A hospital machine stands beside its four swivel castors, and each castor with its jack needs a cover against knocks and dirt. This is the right-hand version, with the machine on the right as one looks from the castor to the jack, 120 a year. Sizes are from the castor's swivel axis and the floor, with y toward the jack.

- The machine's side wall stands 68 mm inboard at its foot, leans away by 1.5° and rises to z 140; its floor plate's top is at z 26. Beside the front castor the wall ends at y 270, with a corner of radius 30; beside the rear one it runs on past the hood.
- The castor sweeps a radius of 66. Above it, an arm 56 wide with its screws reaches z 129.
- The jack stands on a line turned 8° inboard. Its top, at z 137, has two M5 threads 145 out along that line, 14 to each side. Its motor reaches y 270 and z 80.
- Keep within 100 mm outboard of the axis, for doorways.
- It is wiped with disinfectant, and comes off for service.
- Hard moulds are not affordable.

A thin cover with no load, at 120 a year and without a hard mould, suits vacuum forming. I use 5 mm ABS sheet, which thins to about the 3 mm drawn, over a simple tool, with 3° of draft so that it releases.

The hood is open below, for the castor, and toward the machine, where it is trimmed 1 mm short of the wall's foot; as the wall leans away, the gap grows to 4 mm at the top. It rests on the jack's flat top at z 137, and two M5 screws there hold it. The lower rim stops at z 28, 2 mm above the floor plate.

At the front castor the wall ends at y 270 and the hood at y 340, so without a web its nose would stand open toward the machine over about 67 mm, up to 85 mm high, and let in dirt and hands. A web of 3 mm ABS closes it, bonded inside the trimmed edge from y 235 to the nose and from the rim to the roof. It starts 5 mm before the wall's corner curves away at y 240, and passes almost 9 mm beside the motor. At the rear castor the wall already closes the nose, but the web fits there too, so one hood serves both places.

Outboard it reaches just under 80 mm from the swivel axis, so the castor's 66 mm sweep stays free inside the 3 mm wall. Beyond the jack's screws the roof falls at 18°; it still passes about 30 mm over the end of the motor. The plan's corners have radii of 50 and 130 mm and the upper edge 14 mm, so the sheet draws more evenly and wipes clean. It still thins: with a margin of 50 mm, about 0.13 m² of sheet stretches to 0.24 m², so a 3 mm sheet would become 1.6 mm on average, and less low on the sides, where shoes and trolleys knock it. That is too thin for a cover against knocks; 5 mm leaves 2.7 mm on average, near the 3 mm that the model shows throughout.

The model, in CadQuery:

```python
"""Right hood. The origin is on the floor under the castor's swivel axis; x points outboard, and the jack lies toward -y."""

import math
import cadquery as cq

THREAD = {3: (0.5, 2.5, 3.4), 4: (0.7, 3.3, 4.5), 5: (0.8, 4.2, 5.5), 6: (1, 5, 6.6), 8: (1.25, 6.8, 9), 10: (1.5, 8.5, 11), 12: (1.75, 10.2, 13.5), 16: (2, 14, 17.5)}
COVER_T, COVER_DRAFT = 3, 3  # formed covers
FLOOR_Z = 26
TROUGH_OUT = 179
CASTOR_X = 247
CASTOR_SKEW = 8
JACK_Y = 115
JACK_TOP = 137
POD_R, POD_NOSE, POD_NOSE_R, POD_EDGE, POD_SLOPE, POD_GAP = 76, 290, 50, 14, 18, 2
POD_WEB_Y = 235  # from here to the nose a web closes the side toward the machine, as the front wall's corner starts at 240


def tan(a):
    return math.tan(math.radians(a))


def both(v):
    return (-v, v)


def box(xs, ys, zs):
    """A block between limits."""
    return (
        cq.Workplane("XY")
        .box(xs[1] - xs[0], ys[1] - ys[0], zs[1] - zs[0], centered=False)
        .translate((xs[0], ys[0], zs[0]))
    )


JACK_HEAD = [(x, -JACK_Y - 30) for x in both(14)]


def pod_body(inset, low):
    """The hood over a castor and its jack, less inset all round; x points outward."""
    lean = (FLOOR_Z + POD_GAP - low) * tan(COVER_DRAFT)
    points = [(-130, -POD_NOSE - POD_NOSE_R), (20, -POD_NOSE - POD_NOSE_R), (POD_R + 4, 0), (POD_R - 6, POD_R + 2), (-130, POD_R + 2)]
    plan = cq.Wire.makePolygon([cq.Vector(x, y, 0) for x, y in points], close=True)
    for (x, y), r in zip(points[1:4], (POD_NOSE_R, 130, POD_NOSE_R)):
        corner = min(plan.Vertices(), key=lambda v: (v.Center() - cq.Vector(x, y, 0)).Length)
        plan = plan.fillet2D(r, [corner])
    if lean != inset:
        plan = plan.offset2D(lean - inset, "intersection")[0]

    slope = (
        box(both(200), (-300, 100), (-inset, 200))
        .rotate((0, 0, 0), (1, 0, 0), POD_SLOPE)
        .translate((0, -JACK_Y - 75, JACK_TOP + COVER_T))
    )
    return (
        cq.Workplane("XY")
        .newObject([plan])
        .toPending()
        .extrude(JACK_TOP + COVER_T - inset - low, taper=COVER_DRAFT)
        .translate((0, 0, low))
        .cut(slope)
        .edges()
        .filter(lambda e: e.BoundingBox().zmin > low + 30 and e.Center().x > -110)
        .fillet(POD_EDGE - inset)
    )


trim = TROUGH_OUT + 1 - CASTOR_X  # the edge beside the machine's wall

room = pod_body(COVER_T, FLOOR_Z - 10).cut(
    box((-200, trim + COVER_T), (-400, -POD_WEB_Y), (0, 200))  # leaves the web, a flat sheet that is bonded in
)

screws = (
    cq.Workplane("XY", origin=(0, 0, JACK_TOP))
    .transformed(rotate=(0, 0, -CASTOR_SKEW))
    .pushPoints(JACK_HEAD)
    .circle(THREAD[5][2] / 2)
    .extrude(COVER_T)
)

hood = (
    pod_body(0, FLOOR_Z + POD_GAP)
    .cut(room)
    .intersect(box((trim, 200), both(400), (0, 200)))
    .cut(screws)
)

result = hood
```
